A 20 g solar toy car has a gearbox in two halves that is also its chassis, and this is the left half. From the rear axle on the centre plane (x forward, z up, mm) it locates the 1.5 axle, whose wheel hub starts 13.7 out; a motor 6 across and 12 long on (5.46, 3.15), from 2.2 right of centre to 9.8 left; a level circuit board 14 x 11.4 x 1.0 with its rear edge at x 13.7 and its underside at z 13.0, and on it a socket 4.5 long and 5.9 wide, centred at x 24.5, that stands up through the roof to z 20.0; and the front piece's tongue, 6.0 wide from z 0 to 2.9, with an 8.8 wide head behind the front wall. A solar module's legs, 14.7 apart, snap on at (7.2, 14.45) by 40° cones 3.2 across and 0.7 high, with up to 13 N; a gear 10.8 across turns 3.1 to 5.1 right of centre, the ground is 7.5 below the axle, and 200,000 are made a year. The right half brings three dowels, 1.9 across and reaching 2.4 past the centre plane, at (17.4, -2.1), (14, 8.5) and (-2.2, 8.4), and two barbed clips 2.0 wide at x 13.4 and 21.4, with their arms' upper sides at z 0.5.

Gear centres stay truest with motor and axle in the same piece, so this half holds the motor and one end of the axle. It is moulded in ABS with 1.3 mm walls, and everything is laid in from the open side.

The motor rests between three ribs on a 5.91 mm circle. They squeeze the 6 mm can by 0.09 mm, which holds it without a screw, and a step behind it limits its travel. The axle runs in a 1.65 mm bore through a boss that ends at 13.5 mm, 0.2 mm from the hub.

Above, a narrower pedestal has its side at 7.2 mm, just inside the module's legs, with a countersunk seat and a lead-in ramp. Inside it a slot 1.2 mm high takes the board. A notch in the front wall closes round the tongue's neck.

The floor is 2.8 mm above the ground. A tongue of it crosses the centre plane by 2.6 mm and covers the gap up to 0.5 mm from the gear. Three sockets and two ledged bridges take the other half's dowels and clips.

CAD program (CadQuery, mm):

```python
"""Left case.

The origin is on the ground, 7.5 below the rear axle, so z is 7.5 more here than when measured from the axle.
"""

import math
import cadquery as cq

WALL, RIB, DRAFT = 1.3, 1.2, 1.0
SNUG = 0.1  # gap round a dowel, and round a piece that two halves close on
CRUSH = 0.09  # interference of the ribs that grip the motor
PEG_D, PEG_LENGTH, BOSS_D = 2.0, 2.4, 4.0  # dowels that locate two halves
CLIP_WIDTH = 2.0  # clips hold two halves shut; each has its x, z, thickness, and the depths of wall and ledge

HEAD_OUT = 7.2
GUIDE_WIDTH = 2.4
LEG_IN = 7.35
STUB, STUB_D, STUB_SLOPE, STUB_BORE = 0.7, 3.2, 40, 2.0  # cones: they spread the legs as the module is pushed on or pulled off
SOCKET = (4.5, 5.9, 6.0)
AXLE_Z = 7.5
BEARING_D = 1.65  # the axles run straight in the mouldings, at 0.02 MPa and 0.2 m/s at most
CASE_X, CASE_Z, CASE_HALF = (-5.0, 28.6), (2.8, 18.5), 12.5
DECK_X, PEDESTAL_TOP = (3.3, 29.2), 26.3
CAR_TILT = (7.2, 21.95)
FRONT_BLOCK, TAIL_PEG = (35.8, 15.7, 22.3, 2.7), (-7.6, 14.3, 10.1, 2.4)
VENT_X, VENT_Z, VENT_WIDTH, VENT_SLANT = (4.4, 12.4, 20.4), (7.7, 13.0), 3.2, 4.8
CASE_PEGS = ((17.4, 5.4), (14, 16.0), (-2.2, 15.9))
CASE_CLIPS = [(x + 1, VENT_Z[0] + 0.3, 1.5, CASE_HALF - WALL, 2.0) for x in VENT_X[1:]]  # moulded through the vents
BEARING_OUT, BLISTER_R = 13.5, 7.0
GEAR_SLOT = [(-3.9, 2), (3.9, 2), (3.9, 3.3), (4.7, 4.4), (-4.7, 4.4), (-3.9, 3.3)]  # the gear dips through the floor, and clears the ground by 2
MODULE = 0.3
PINION_TEETH = 7
GEAR_TEETH = 35
MOTOR_D = 6.0
MOTOR_LENGTH = 12.0
MOTOR_FACE = -2.2
MOTOR_ANGLE = 30
CENTRES = MODULE * (PINION_TEETH + GEAR_TEETH) / 2
MOTOR_AT = (CENTRES * math.cos(math.radians(MOTOR_ANGLE)), AXLE_Z + CENTRES * math.sin(math.radians(MOTOR_ANGLE)))
CRADLE_ANGLES = (90, 215, 325)
GEAR_Y = -3.1
BOARD, BOARD_AT, SOCKET_X = (14.0, 11.4, 1.0), (20.7, 20.5), 24.5
RIDGE_HALF = 3.0
TONGUE_Z = (7.5, 10.4)


def lean(height, angle=DRAFT):
    return abs(height) * math.tan(math.radians(angle))


def box(u0, u1, v0, v1, inset=0.0):
    u0, u1, v0, v1 = u0 + inset, u1 - inset, v0 + inset, v1 - inset
    return [(u0, v0), (u1, v0), (u1, v1), (u0, v1)]


def slab(x0, x1, y0, y1, z0, z1):
    """A plain block between those limits."""
    return cq.Workplane("XY").box(x1 - x0, y1 - y0, z1 - z0, centered=False).translate((x0, y0, z0))


def side(corners, depth, radius=0.0):
    """A wire through the corners, (x, z), at that depth."""
    wire = cq.Wire.makePolygon([(x, depth, z) for x, z in corners], close=True)
    return wire.fillet2D(radius, wire.Vertices()) if radius else wire


def loft(sections):
    return cq.Workplane(obj=cq.Solid.makeLoft(sections, True))


def drafted(sizes, root, tip, inset=0.0, angle=DRAFT, bevel=0.0):
    """The sections of a prism that narrows from root to tip, with a bevel round its tip."""
    neck = tip - math.copysign(bevel, tip - root)
    narrow = inset + lean(neck - root, angle)
    sections = [side(box(*sizes, inset), root), side(box(*sizes, narrow), neck)]
    if bevel:
        sections.append(side(box(*sizes, narrow + bevel), tip))
    return sections


def pin(diameter, root, tip, lead=0.0, angle=0.0):
    """The (radius, length) profile of a pin, boss or hole that narrows to its tip, with a lead-in."""
    end = diameter / 2 - lean(tip - root, angle)
    return [(0, root), (diameter / 2, root), *([(end, tip - math.copysign(lead, tip - root))] if lead else []), (end - lead, tip), (0, tip)]


def socket(diameter, mouth, floor, lead=0.2):
    """The profile of a hole with a lead-in at its mouth."""
    way = math.copysign(lead, floor - mouth)
    return [(0, mouth - way), (diameter / 2 + 2 * lead, mouth - way), (diameter / 2, mouth + way), (diameter / 2, floor), (0, floor)]


def about_y(x, z, profile):
    """Revolve a (radius, depth) profile crosswise, at x and z."""
    return cq.Workplane("XY", origin=(x, 0, z)).polyline(profile).close().revolve(360, (0, 0, 0), (0, 1, 0))


def about_x(depth, z, profile):
    """Revolve a (radius, x) profile lengthwise, at that depth and z."""
    return cq.Workplane("XY", origin=(0, depth, z)).polyline([(x, r) for r, x in profile]).close().revolve(360, (0, 0, 0), (1, 0, 0))


def peg_socket(x, z, root):
    """A boss from the wall at root to the seam, with the socket for a dowel."""
    return (
        about_y(x, z, pin(BOSS_D + 2 * lean(root, 0.6), root, 0, angle=0.6))
        .cut(about_y(x, z, socket(PEG_D, 0, PEG_LENGTH + 0.3)))
        .cut(about_y(x, z, pin(PEG_D - 0.2, 0, min(root - 0.3, 3 * PEG_D), angle=DRAFT)))
    )


def clip(x, z, thickness, wall, ledge, back=0.7):
    """The bridge behind whose ledge a barbed arm catches; its legs reach back past the arm."""
    half, low = CLIP_WIDTH / 2, z - thickness
    bridge = loft(drafted((x - half - 1.5, x + half + 1.5, low - back, z + 1.2), wall + 0.3, ledge - 1.3, angle=0.6))
    return bridge.cut(loft(drafted((x - half - 0.3, x + half + 0.3, low - 2, z + SNUG), ledge - 1.4, wall + 0.4, angle=0.6)))


def clip_window(x, z, _, wall, ledge):
    """The slot through which a clip's ledge is moulded, and the barb is pushed free."""
    half = CLIP_WIDTH / 2 + 0.15
    return loft(drafted((x - half, x + half, z, z + 1.25), wall + 2.5, ledge, -lean(wall + 2.5 - ledge, 0.6), 0.6))


def stub_seat(x, z, ramp, sunk):
    """The countersunk hole for the cone on the solar module's leg, and the ramp that leads down to it between two heights"""
    low, high = ramp
    tip, root = HEAD_OUT - STUB - 0.02, LEG_IN + 0.15
    radius = STUB_D / 2 - lean(STUB, 90 - STUB_SLOPE)
    slope = [(HEAD_OUT + 0.2, low), (HEAD_OUT, low), (HEAD_OUT - sunk, high), (HEAD_OUT - sunk, high + 0.5), (HEAD_OUT + 0.2, high + 0.5)]
    return (
        about_y(x, z, [(0, tip), (radius, tip), (radius + lean(root - tip, 90 - STUB_SLOPE), root), (0, root)])
        .union(about_y(x, z, pin(STUB_BORE, HEAD_OUT - WALL - 0.5, HEAD_OUT)))
        .union(cq.Workplane("YZ", origin=(x - GUIDE_WIDTH / 2, 0, 0)).polyline(slope).close().extrude(GUIDE_WIDTH))
    )


def case_body(w):
    """Gearbox, pedestal, front block and the blister over the gear, w inside their skin."""
    front, low, high, half = FRONT_BLOCK
    shoulder = box(CASE_X[0] + 0.7, CASE_X[1] - 0.7, CASE_Z[0] + 1.4, CASE_Z[1] - 2.4, 0.7 * w)
    gearbox = loft([*drafted((*CASE_X, *CASE_Z), -w, CASE_HALF - 1.5 - 0.6 * w, w, 0.7), side(shoulder, CASE_HALF - w)])
    pedestal = loft(drafted((*DECK_X, CASE_Z[1] - 3, PEDESTAL_TOP), -w, HEAD_OUT - w, w, bevel=0.6 - 0.3 * w))
    block = slab(CASE_X[1] - 3.5 + w, front - w, -w, half - w, low + w, high - w).edges("|Y").fillet(max(0.4 - w, 0.15))
    blister = about_y(0, AXLE_Z, pin(2 * (BLISTER_R - w), -w, 7.2 - w, angle=DRAFT)).intersect(
        loft(drafted((-BLISTER_R - 1, BLISTER_R + 1, *CASE_Z), -w, CASE_HALF, w, 0.7))
    )
    return gearbox.union(pedestal).union(block).union(blister)


def vent(x, inset):
    """The corners of a slanted vent, moved inward by inset."""
    low, high = VENT_Z
    slant = VENT_SLANT / (high - low)
    shift = inset * math.hypot(1, slant)
    left, right = x + shift, x + VENT_WIDTH - shift
    down, up = inset * slant, (high - low - inset) * slant
    return [(left - down, low + inset), (right - down, low + inset), (right - up, high - inset), (left - up, high - inset)]


def cradle_rib(angle, inner, spread=0.0):
    """The section of a rib that points at the motor's axis; spread widens it at its root, for draft."""
    c, s = math.cos(math.radians(angle)), math.sin(math.radians(angle))
    return [(MOTOR_AT[0] + u * c - v * s, MOTOR_AT[1] + u * s + v * c) for u, v in box(inner, MOTOR_D / 2 + 1.4 + spread, -0.6 - spread, 0.6 + spread)]


peg_tip, peg_z, peg_depth, peg_d = TAIL_PEG
wall, ledge, board_tail = CASE_HALF - WALL, HEAD_OUT - WALL, BOARD_AT[0] - BOARD[0] / 2

part = (
    case_body(0)
    .union(about_y(0, AXLE_Z, pin(3.8, wall, BEARING_OUT, 0.2)))
    .union(about_x(peg_depth, peg_z, pin(peg_d, CASE_X[0] + 0.8, peg_tip, 0.2)))
    .cut(slab(13, DECK_X[1] + 1, HEAD_OUT - 0.4, HEAD_OUT + 0.6, CASE_Z[1] + 0.02, CASE_Z[1] + 1))
    .cut(case_body(WALL))
)

# Openings for the socket and for the nose's tongue
part = part.cut(
    slab(SOCKET_X - SOCKET[0] / 2 - 0.2, SOCKET_X + SOCKET[0] / 2 + 0.2, -1, SOCKET[1] / 2 + 0.2, PEDESTAL_TOP - 2, PEDESTAL_TOP + 1)
).cut(slab(CASE_X[1] - 2, CASE_X[1] + 1, -1, RIDGE_HALF + SNUG, TONGUE_Z[0] - SNUG, TONGUE_Z[1] + SNUG))

for x in VENT_X:
    part = part.cut(
        loft([side(vent(x, 0.1), wall - 0.2, 0.2), side(vent(x, 0.1), CASE_HALF - 0.3, 0.2), side(vent(x, -0.3), CASE_HALF + 0.1, 0.6)])
    )
part = part.cut(about_y(0, AXLE_Z, socket(BEARING_D, wall, BEARING_OUT + 1)))
part = part.cut(stub_seat(*CAR_TILT, (CAR_TILT[1] + STUB_D / 2 + 0.5, PEDESTAL_TOP), STUB))

# The board's slot
part = part.union(
    slab(board_tail - RIB, DECK_X[1] - 0.8, ledge - 1.1, ledge + 0.3, BOARD_AT[1] - 1.05, BOARD_AT[1] + BOARD[2] + 1.05)
).cut(
    slab(board_tail - SNUG, board_tail + BOARD[0] + SNUG, ledge - 2, ledge - 0.1, BOARD_AT[1] - SNUG, BOARD_AT[1] + BOARD[2] + SNUG)
)

skin = case_body(WALL / 4)
for x, z in CASE_PEGS:
    part = part.union(peg_socket(x, z, wall + 0.3).intersect(skin))
for sizes in CASE_CLIPS:
    part = part.union(clip(*sizes)).cut(clip_window(*sizes))

# The motor lies between three ribs of the left half
for angle in CRADLE_ANGLES:
    part = part.union(
        loft([side(cradle_rib(angle, (MOTOR_D - CRUSH) / 2, spread), depth) for depth, spread in ((2, 0), (wall + 0.3, 0.15))])
    )
part = part.union(
    cq.Workplane("XZ", origin=(0, MOTOR_FACE + MOTOR_LENGTH + SNUG, 0))
    .polyline(cradle_rib(CRADLE_ANGLES[0], 2))
    .close()
    .extrude(-(wall + 0.3 - MOTOR_FACE - MOTOR_LENGTH))
)

# A tongue of its floor shuts the right half's slot as far as the gear
reach = GEAR_SLOT[1][0] - SNUG
part = part.union(loft(drafted((-reach, reach, CASE_Z[0] + 0.05, CASE_Z[0] + WALL - 0.05), 0.5, GEAR_Y + 0.5)))

result = part
```
